Wax over one case screw shows whether a calibrated meter has been opened, and this part holds the wax. It sits under the head of a countersunk M2 screw, 3.8 mm in diameter with a 0.2 mm cylindrical edge, which enters the meter's barrel radially. Its seat is a flat recess 7 mm across in brittle plastic, 27.3 mm from the barrel's axis. The screw's hole in this seat is 2.4 mm wide, and countersunk at 90° to 4.2 mm. The barrel is pushed through a panel hole of 56.5 mm, and the far side of the meter takes up 28.1 mm of that, so nothing here may reach beyond 28.4 mm from the axis. Indoor use; 30,000 a year.

Little height is available: 1.1 mm above the seat at the centre, and less at the edges, which lie further from the barrel's axis. The cup is therefore only 0.8 mm high, and its outer edge is rounded by 0.25 mm. That edge reaches 28.26 mm, just inside the limit.

It is 6.8 mm across, which drops into the 7 mm recess. The flat underside spreads the screw's force over the plastic, where the bare cone would wedge it apart. A 90° countersink takes the head in a floor 0.45 mm thick, above a 3.2 mm hole. The head's cone passes 0.45 mm below the cup; it is 2.9 mm across at the seat, so it stays clear of the 4.2 mm countersink in the plastic.

The rim is 0.6 mm thick and stands 0.35 mm above the floor. The screw's edge stands 0.2 mm above it, so wax can cover the head by 0.15 mm and fill the ring round it. Brass is soft enough to cold head in this thin shape, and the web in the hole is pierced out afterwards.

The model, in OpenSCAD:

```openscad
// Seal cup. A countersunk washer whose rim can hold a wax seal.

$fn = 96;

CUP_D = 6.8;
CUP_RIM = 0.6;
CUP_H = 0.8;
CUP_FLOOR = 0.45;
CUP_HOLE = 3.2;
CUP_ROUND = 0.25;
CSK_D = 3.8;

eps = 0.01;

module cup_profile() {
    // floor
    square([CUP_D / 2 - CUP_RIM / 2, CUP_FLOOR]);

    // rim, rounded on both top edges
    hull() {
        translate([CUP_D / 2 - CUP_RIM, 0])
            square([CUP_RIM, CUP_FLOOR]);
        for (x = [CUP_D / 2 - CUP_RIM + CUP_ROUND, CUP_D / 2 - CUP_ROUND])
            translate([x, CUP_H - CUP_ROUND])
                circle(r = CUP_ROUND);
    }
}

// 90 degree countersink, with its top at z = 0
module csk_hole() {
    translate([0, 0, -CUP_FLOOR - eps])
        cylinder(h = CUP_FLOOR + 2 * eps, d = CUP_HOLE);
    translate([0, 0, -CSK_D / 2])
        cylinder(h = CSK_D / 2 + eps, r1 = 0, r2 = CSK_D / 2 + eps);
}

difference() {
    rotate_extrude()
        cup_profile();
    translate([0, 0, CUP_FLOOR])
        csk_hole();
}
```
